The rear unit of a spectrophotometer needs its right side closed. Service staff take this cover off to change the lamp, after removing the latch lever. x is measured from the centreline, y from the instrument's front, z from the bench.

- Covers y = 485 to 700, from z = 8 up to the top cover, whose rim ends at z = 255.
- The top cover has a groove at x = 197.7 to 200.5, roof at z = 258.
- Base plate: edge x = 197, underside z = 20, with M4 threads from below at x = 190, y = 507 and 683.
- Fingers reach under the base into a pocket 110 mm long, centred on y = 594. The base carries the weight.
- A 12 mm latch shaft comes out at y = 507, z = 145. Its bearing block fills y = 491 to 523, z = 96 to 170, out to x = 206; its screws must be reachable with the cover on.
- The lever's hub turns from x = 212 outward.
- None of the cover's own screws visible from the side.
- Yearly need: 1,000, for eight years.

The cover has to come off for service yet show no screws of its own, so it hangs from the top and is screwed from below.

A tongue 2.2 mm thick enters the top cover's groove with 0.3 mm on each face. The cover is offered up 3 mm low, then pushed up until 0.3 mm is left above the tongue. Two tabs then lie under the base. Their screw slots, 4.5 mm wide, are open at the inner end, so the mould needs no side core for them.

It is moulded in PC-ABS, with 3 mm walls, 1° of draft and a rim 12 mm deep.

- **Handhold:** 142 mm wide and up to z = 31, which gives 16 mm more than the finger pocket at each end. Its edge is bevelled by about 2.3 mm.
- **Latch window:** 41 x 81 mm. It clears the bearing block's outline by at least 2 mm, so both block screws can be reached.
- **Outer face:** at x = 210, 2 mm inside the lever's hub.

The model, in build123d:

```python
"""Engine right cover: x runs rearward from the instrument's front, y up from the bench, z outward from the outer face, 210 mm from the centreline."""

from build123d import *

CUT = Mode.SUBTRACT
HALF = 210
DEPTH = 700
SKIRT = 8
WALL, DRAFT, GAP = 3, 1, 0.3
BLEND_R = 0.8
ENGINE_FRONT = 485
ENGINE_TOP = 261
TOP_EDGE = 6
RIM = 12
HANDHOLD_W = 142
HANDHOLD_TOP = 31
ENGINE_HAND = 594
TAB_X = 190
ENGINE_TABS = (507, 683)
BASE_UNDER = 20
LATCH_WINDOW = (489, 530, 93, 174)


def block(x0, x1, y0, y1, z0, z1, mode=Mode.ADD):
    with Locations(((x0 + x1) / 2, (y0 + y1) / 2, (z0 + z1) / 2)):
        Box(abs(x1 - x0), abs(y1 - y0), abs(z1 - z0), mode=mode)


def outline(*corners):
    """A face from corners (x, y) or (x, y, radius)."""
    with BuildSketch(mode=Mode.PRIVATE) as sketch:
        Polygon(*[c[:2] for c in corners], align=None)
        for x, y, r in (c for c in corners if c[2:] and c[2]):
            fillet(sketch.vertices().sort_by_distance((x, y, 0))[0], r)
    return sketch.face()


def oblong(x0, x1, y0, y1, r=0, inset=0):
    x0, x1, y0, y1, r = x0 + inset, x1 - inset, y0 + inset, y1 - inset, r and max(r - inset, 0.8)
    return outline((x0, y0, r), (x1, y0, r), (x1, y1, r), (x0, y1, r))


def prism(face, z0, z1, taper=0, mode=Mode.ADD):
    """The face, drawn from z0 to z1 and narrowing by the taper."""
    face = face if (face.normal_at().Z > 0) == (z1 > z0) else -face
    return extrude(Pos(0, 0, z0) * face, abs(z1 - z0), taper=taper, mode=mode)


def blended(room, r=BLEND_R):
    """A moulding's hollow, with its inside corners rounded."""
    return room.fillet(r, max((f for f in room.faces() if f.normal_at().Z > 0.5), key=lambda f: f.area).edges())


def side_body(y0, y1, top, hand, room, inset=0):
    """A side cover's solid form: x runs rearward, y up, z outward."""
    a, b = hand - HANDHOLD_W / 2 - inset, hand + HANDHOLD_W / 2 + inset
    y0, y1, low, top = y0 + inset, y1 - inset, SKIRT + inset, top - TOP_EDGE - room - inset
    with BuildPart(mode=Mode.PRIVATE) as body:
        prism(outline((y0, low, 1), (a, low, 1), (a, HANDHOLD_TOP + inset, 6 + inset), (b, HANDHOLD_TOP + inset, 6 + inset),
                      (b, low, 1), (y1, low, 1), (y1, top, 1), (y0, top, 1)), -RIM, -inset, DRAFT)
    return body.part


ENGINE_SIDE = (ENGINE_FRONT, DEPTH, ENGINE_TOP, ENGINE_HAND, GAP)


def side_cover(side, tabs):
    (y0, y1, top, hand, room), seat = side, TAB_X - HALF
    with BuildPart(mode=Mode.PRIVATE) as cover:
        add(side_body(*side))
        chamfer(cover.faces().sort_by(Axis.Z)[-1].edges(), 0.6)
        add(blended(side_body(*side, WALL)), mode=CUT)
        prism(oblong(hand - HANDHOLD_W / 2, hand + HANDHOLD_W / 2, -10, HANDHOLD_TOP, 6, -2.5), 0, -3, 45, CUT)
        block(y0 + 10, y1 - 10, top - TOP_EDGE - 2, top - WALL - room, -RIM, 2.2 - RIM)  # tongue
        for y in tabs:  # slotted tabs that lie under the base
            tab = oblong(y - 6, y + 6, BASE_UNDER - 2, BASE_UNDER)
            prism(tab, seat + 4, -WALL, -0.6)
            prism(tab, seat + 4, seat - 4)
            prism(oblong(y - 0.9, y + 0.9, SKIRT + 1, BASE_UNDER - 1), -RIM, -1, -0.6)  # rib
            block(y - 2.25, y + 2.25, BASE_UNDER - 2, BASE_UNDER, seat - 4, seat + 2.25, CUT)
    return cover.part


with BuildPart() as cover:
    add(side_cover(ENGINE_SIDE, ENGINE_TABS))
    prism(oblong(*LATCH_WINDOW, 2), 0, -WALL, mode=CUT)
    prism(oblong(*LATCH_WINDOW, 2, -1.5), 0, -2, 45, CUT)

result = cover.part
```
